Between the hub and the rubber tyre of a small robot's wheel goes the piece asked for here. Four to a robot, 400 a year.

Measure from the wheel's outer face, inward.

- Tyre: 21.6 mm wide, bore 30.1 mm before stretching. Half way across its width it has six diamond recesses, 1.15 mm deep and about 4.4 mm a side at the mouth, evenly spaced. It must come off by hand when worn.
- Hub: a round body 18.3 mm across and six tapering points, 5.6 mm wide at 9.6 mm radius and 3.5 mm wide at 13.5 mm, ending at 10.6 mm. It goes in from outside and is glued.
- A fixed bearing housing, 15 mm across, reaches in from the inner side up to 11.6 mm.

Loads at the tread: 1.4 N of weight, 20 N sideways in a knock, and 0.13 N m if the motor stalls. Dry, indoors.

The tyre should grip without glue, so the rim is 30.5 mm across and stretches it by 0.4 mm. Six diamond studs, 0.9 mm high, enter its recesses and take the torque: 130/15.25 = 8.5 N at stall, 1.4 N a stud.

Inside, an 18.5 mm bore clears the fixed housing by 1.75 mm all round and takes the hub's body. Both sides are dished toward this bore. Six seats follow the hub's points with 0.15 mm of play for glue, 10.6 mm deep, so torque passes through their flanks as well as through the glue. About 1.5 mm of wall remains outside the tips.

It is filament-printed in PETG with its axis upright, on the inner lip, which stands on the bed with a ring 1.4 mm wide. The inner dish closes in by 4.2 mm over 8 mm of height, steep enough to print without support, and the seats open upward.

CAD program (CadQuery, mm):

```python
"""Rim."""

import math
import cadquery as cq

PLAY = 0.1  # a side, where a printed piece is pushed into another
LEAD_IN = 0.4
WHEEL_W = 21.6
RIM_D, RIM_LIP, RIM_BORE, DISH_DEPTH = 30.5, 0.8, 18.5, 6.4
RIM_BACK_LIP, BACK_DISH_DEPTH = 1.8, 8
STUD_W, STUD_H = 4, 0.9
SPOKES, SPOKE_R, SPOKE_TIP, VALLEY_R = 6, 13.5, 3.5, 7.8
SPOKE_STEP = [(9.6, 2.8), (9.3, 3.2)]  # radius, half width
HUB_L = 10.6


def star_outline():
    half = math.radians(180 / SPOKES)
    flank = [(SPOKE_R, SPOKE_TIP / 2), *SPOKE_STEP]
    valley = (VALLEY_R * math.cos(half), VALLEY_R * math.sin(half))
    spoke = [*((r, -w) for r, w in reversed(flank)), *flank, valley]
    points = []
    for i in range(SPOKES):
        c, s = math.cos(2 * half * i), math.sin(2 * half * i)
        points += [cq.Vector(x * c - y * s, x * s + y * c, 0) for x, y in spoke]
    star = cq.Face.makeFromWires(cq.Wire.makePolygon(points, close=True))
    star = star.fillet2D(0.5, [v for v in star.Vertices() if math.hypot(v.X, v.Y) > SPOKE_R])
    star = star.fillet2D(0.8, [v for v in star.Vertices() if abs(math.hypot(v.X, v.Y) - VALLEY_R) < 0.01])
    return star.outerWire()


def studs(radius):
    """Diamond studs round the middle of the rim, which drive the tyre."""
    sunk = 0.4
    stud = (
        cq.Workplane("YZ", origin=(radius - sunk, 0, WHEEL_W / 2))
        .polygon(4, 2 * (STUD_W / 2 + sunk) * math.sqrt(2))
        .extrude(STUD_H + sunk, taper=50)
        .val()
    )
    return cq.Workplane("XY").polarArray(0, 0, 360, SPOKES).eachpoint(lambda loc: stud.moved(loc))


r, bore = RIM_D / 2, RIM_BORE / 2
rim = (
    cq.Workplane("XZ")
    .polyline([(r - RIM_LIP, 0), (r, 0), (r, WHEEL_W - LEAD_IN), (r - LEAD_IN, WHEEL_W), (r - RIM_BACK_LIP, WHEEL_W),
               (bore, WHEEL_W - BACK_DISH_DEPTH), (bore, DISH_DEPTH)])
    .close()
    .revolve(360, (0, 0, 0), (0, 1, 0))
)
# seats for the six points of the star
seats = cq.Workplane("XY").add(star_outline()).toPending().offset2D(1.5 * PLAY).extrude(HUB_L)
rim = rim.cut(seats).union(studs(r))

result = rim
```
